Each carrying handle of a blanket chest ends in two feet that spread its pull into an 18 mm wooden wall. Four a chest makes 2,400 a year, and one part must serve both ends of the handle.

Datum: the point on the wall where the handle's leg arrives. The leg is a 9 mm round steel bar. It leans 38 degrees from square to the wall, toward the handle's middle and upward, along a line 36 degrees above level. Its end is faced parallel to the wall and must stop 1 mm short of it, to be welded from behind. The back has to stay flat.

Two M4 bolts pass through the wall 11.5 mm above and below the datum, with 7.6 mm round heads. The leg brings half the handle's load: 125 N upward, acting 27 mm off the wall. Indoor use, on show.

A flat plate does this job: 20 × 35 mm of 2 mm S355 sheet, laser cut, with 3 mm corners. The pull tries to lever the lower bolt out with 125 × 27 / 29 = 116 N. The plate's upper edge presses on the wall just as hard, 12 mm from the slot. There the plate bends most: 116 × 12 over a section of 13.3 mm³, or about 105 MPa.

A slanted round bar cuts the sheet in an oval, so the opening is a slot of 12.6 × 9.3 mm, turned 36 degrees, with 0.3 mm of play. It locates the leg for welding. The leg fills the outer 1 mm of the slot and a plug weld the inner 1 mm, flush with the back.

The slot goes straight through and the outline is symmetrical, so turning the plate over suits it to the opposite leg. The bolt holes are 4.5 mm, with over 3 mm of metal between them and the slot. Powder coat comes after welding.

The part in OpenSCAD (millimetres):

```openscad
// Handle foot. Its slot takes the bow's slanted leg; for the other leg it is turned over.

$fn = 96;

CLEAR_D = 4.5;
SHEET = 2;
PLUG_IN = 1;  // the leg stands so deep in the plate; a flush plug weld fills the rest from behind
BOW_D = 9;
BOW_BEND = 60;  // the legs are splayed, and the bow leans upward
BOW_RISE = 25;
BOW_PLAY = 0.3;  // of a leg in its foot's slot
FOOT_W = 20;
FOOT_H = 35;
FOOT_R = 3;
FOOT_BOLTS = [for (y = [-11.5, 11.5]) [0, y]];

leg = [cos(BOW_BEND), sin(BOW_BEND) * sin(BOW_RISE), sin(BOW_BEND) * cos(BOW_RISE)];
length = BOW_D / leg.z + PLUG_IN * tan(acos(leg.z));

// length is measured over the round ends
module slot(length, d) {
    hull()
        for (side = [-1, 1])
            translate([side * (length - d) / 2, 0])
                circle(d = d);
}

module foot() {
    linear_extrude(height = SHEET)
        difference() {
            offset(r = FOOT_R)
                offset(delta = -FOOT_R)
                    square([FOOT_W, FOOT_H], center = true);

            rotate(atan2(leg.y, leg.x))
                slot(length + BOW_PLAY, BOW_D + BOW_PLAY);

            for (p = FOOT_BOLTS)
                translate(p)
                    circle(d = CLEAR_D);
        }
}

foot();
```
